A ball hopper leans with its machine, from 20 degrees nose down to 15 nose up. Its floor slopes only 25 degrees at the front, so when the nose is down, balls stay there. This piece has to send them back to the outlet.

Heights are from the lower edge of the hopper's wall; lengths run back from the front wall's inner face.

- Wall: PP sheet, 1.5 thick, 183 wide inside and 152 high. It lifts off the floor, and this piece goes with it.
- Floor: flat rim at height 2.75. Its opening is 166 wide at the rim, narrowing to 54 at height -19 and 52 at the trough's bottom, at -36. The opening's front end lies 8.5 back at the rim, 55.5 at -19 and 92.5 at -36, and its corners there are rounded to 30, 25.5 and 24.
- Outlet: 45 mm hole centred 118 back, in the trough's bottom at height -36. Keep it clear.
- Load: part of 100 balls, 2.7 N in all.
- 2,000 a year.

Balls must still roll with the hopper 20 degrees nose down. A slope of 45 degrees leaves 25 then, where the floor alone leaves 5.

A flat sheet does this. I cut it from the wall's own 1.5 mm PP, because PP is hard to glue but welds well to itself. A steel-rule die cuts the outline in one stroke.

The upper edge meets the front wall at height 58. The sheet is 180 wide there, 1.5 mm clear of each side wall. At the rim it steps in by 10 mm on each side, and these shoulders stand on the floor, so the weld doesn't carry the balls alone. Below them the outline narrows from 160 to 49 mm and then to 24, following the floor's slopes into the trough.

The tip ends at height -33, which at 45 degrees is 91 back. The outlet starts at 118 - 22.5 = 95.5, so it stays open.

The part in CadQuery (millimetres):

```python
"""Chute. Brings the balls back to the outlet when the nose is down and the floor's front slope lies nearly level. Drawn flat: origin at the middle of its upper edge, x up the slope, underside at z = 0. Its shoulders stand on the floor's rim."""

import math
import cadquery as cq

HOPPER_T = 1.5
RIM_T = 2.75
CHUTE_Z, CHUTE_SLOPE, CHUTE_HALF = 58, 45, 90  # from the front wall down to the outlet
CHUTE_EDGE = [(RIM_T, 80), (-19, 24.5), (-27, 20), (-33, 12)]  # height from the wall's lower edge, half width: it follows the floor's side slopes and the trough's rounded front end

half = [((z - CHUTE_Z) / math.sin(math.radians(CHUTE_SLOPE)), y) for z, y in [(CHUTE_Z, CHUTE_HALF), (RIM_T, CHUTE_HALF), *CHUTE_EDGE]]
chute = (
    cq.Workplane("XY")
    .polyline([*half, *[(x, -y) for x, y in reversed(half)]])
    .close()
    .extrude(HOPPER_T)
)

result = chute
```
